One turn of a rotary table's handwheel moves the platter 4 degrees, and this dial lets the user read single minutes of it. It sits on the handwheel's hub, 43.96 mm across, against a 52 mm shoulder. From that shoulder it is 33.2 mm to a fixed vernier ring, 74 mm across, whose marks the dial's scale must meet edge to edge. The user turns the dial to zero with oily fingers, then fixes it to the hub. The machine's table can lie 37.5 mm from the shaft's axis, and nothing on the dial may touch it, fasteners included. Loads are only those of the hand. Quantity: 1,500 a year.

Four degrees are 240 minutes, so the dial needs 240 marks. At 74 mm across, level with the vernier, they stand 0.97 mm apart, which the eye separates, and the dial clears the machine table by 0.5 mm.

I turn it from free-cutting steel, 33 mm long with a 44 mm bore, which leaves 0.2 mm to the vernier. The marks start at that edge on a plain band 17 mm wide, 4.5 mm long for units and 6.5 mm for fives and tens, engraved 0.25 mm deep. Without figures nothing tells zero from the other 47 long marks, and the user must count minutes off one by one. So figures 3 mm high stand on the band behind the marks, at every tenth minute from 0 to 230, engraved as deep as the marks in square strokes 0.4 mm wide. The widest take 6.6 mm of the 9.7 mm from one tenth minute to the next. They are upright to a user at the handwheel, and the reading rises as it turns clockwise. At the other end a diamond knurl, 8 mm wide, gives oily fingers a grip.

Between the two the collar is waisted to 71 mm. An M5 hole there takes a set screw onto the hub; a 12 mm screw stays below the surface. Satin chrome prevents rust and glare.

CAD program (CadQuery, mm):

```python
"""Minute collar. Z starts at the vernier's end and rises to the hub's shoulder, at DIAL_L."""

from math import cos, degrees, radians, sin, sqrt
import cadquery as cq

EDGE = 0.5
TICK_W, TICK_DEEP = 0.4, 0.25
TEETH = 90
DIAL_D = 74
MINUTES = 360 * 60 // TEETH
MINUTE_TICKS = (4.5, 6.5, 6.5)
DIAL_L = 33
DIAL_BAND = 17
DIAL_WAIST_D = 71
KNURL_W = 8
DIAL_BORE = 44
DIAL_SCREW_AT = (DIAL_BAND + DIAL_L - KNURL_W) / 2
KNURLS, KNURL_DEEP, KNURL_ANGLE = 150, 0.3, 30
FIGURE_H, FIGURE_W, FIGURE_STEP, FIGURE_Z = 3, 1.8, 2.4, 9.5  # FIGURE_Z is the middle of their height
# Strokes of the digits 0 to 9, between corners 0 and 1 at the foot, 2 and 3 halfway, 4 and 5 at the top
STROKES = ("01 15 54 40", "15", "45 53 32 20 01", "45 51 10 23", "42 23 51",
           "54 42 23 31 10", "54 40 01 13 32", "45 51", "01 15 54 40 23", "32 24 45 51 10")


def polar(r, angle):
    return r * cos(radians(angle)), r * sin(radians(angle))


def step(d, z0, z1, c0=0, c1=0):
    """One diameter of a turned outline, with its chamfers (negative in a bore)."""
    return [(d - 2 * c0, z0)] * bool(c0) + [(d, z0 + abs(c0)), (d, z1 - abs(c1))] + [(d - 2 * c1, z1)] * bool(c1)


def turned(outside, inside):
    """Revolves what lies between two outlines of (diameter, z), both with z rising."""
    points = [(d / 2, z) for d, z in outside + inside[::-1]]
    return cq.Workplane("XZ").polyline(points).close().revolve(360, (0, 0), (0, 1))


def scale_marks(count, lengths):
    """(angle, length) of each tick: units, fives and tens."""
    return [(k * 360 / count, lengths[(k % 5 == 0) + (k % 10 == 0)]) for k in range(count)]


def tick_section(d, angle):
    """The engraver's vee, carried on above the face."""
    half = degrees(TICK_W / (d / 2))
    return [polar(d / 2 - TICK_DEEP, angle), polar(d / 2 + TICK_DEEP, angle - half), polar(d / 2 + TICK_DEEP, angle + half)]


def engrave(body, d, marks):
    for length in sorted({length for _, length in marks}):
        vees = cq.Workplane("XY")
        for angle, own in marks:
            if own == length:
                vees = vees.polyline(tick_section(d, angle)).close()
        body = body.cut(vees.extrude(length))
    return body


def figure(digit):
    """What the engraver takes out for a digit at angle 0, its top toward the marks."""
    corners = [((0.5 - n % 2) * (FIGURE_W - TICK_W), FIGURE_Z + (1 - n // 2) * (FIGURE_H - TICK_W) / 2) for n in range(6)]
    cutter = cq.Workplane("XY")
    for stroke in STROKES[digit].split():
        (y0, z0), (y1, z1) = [corners[int(n)] for n in stroke]
        bar = cq.Workplane("XY").box(2 * TICK_DEEP, abs(y1 - y0) + TICK_W, abs(z1 - z0) + TICK_W)
        cutter = cutter.union(bar.translate((DIAL_D / 2, (y0 + y1) / 2, (z0 + z1) / 2)))
    return cutter


MINUTE_MARKS = scale_marks(MINUTES, MINUTE_TICKS)
DIAL = (step(DIAL_D, 0, DIAL_BAND) + step(DIAL_WAIST_D, DIAL_BAND, DIAL_L - KNURL_W) + step(DIAL_D, DIAL_L - KNURL_W, DIAL_L, 0, 1),
        step(DIAL_BORE, 0, DIAL_L, -EDGE, -EDGE))

dial = turned(*DIAL)
screw_hole = (
    cq.Workplane("YZ", origin=(DIAL_WAIST_D / 2, 0, DIAL_SCREW_AT))
    .circle(5 / 2)
    .extrude(-DIAL_D / 2)
)
dial = dial.cut(screw_hole)
dial = engrave(dial, DIAL_D, MINUTE_MARKS)

digits = [figure(digit) for digit in range(10)]
figures = cq.Workplane("XY")
for minute in range(0, MINUTES, 10):
    label = str(minute)
    for place, digit in enumerate(label):
        right = (place - (len(label) - 1) / 2) * FIGURE_STEP  # the reader's right is toward smaller angles
        angle = minute * 360 / MINUTES - degrees(right / (DIAL_D / 2))
        figures.add(digits[int(digit)].rotate((0, 0, 0), (0, 0, 1), angle))
dial = dial.cut(figures)

for hand in -1, 1:  # diamond knurl
    groove = (
        cq.Workplane("XY")
        .box(sqrt(2) * KNURL_DEEP, sqrt(2) * KNURL_DEEP, 1.5 * KNURL_W)
        .rotate((0, 0, 0), (0, 0, 1), 45)
        .rotate((0, 0, 0), (1, 0, 0), hand * KNURL_ANGLE)
        .translate((0, 0, DIAL_L - KNURL_W / 2))
        .val()
    )
    grooves = (
        cq.Workplane("XY")
        .polarArray(DIAL_D / 2, 0, 360, KNURLS)
        .eachpoint(lambda loc: groove.moved(loc))
    )
    dial = dial.cut(grooves)

result = dial
```
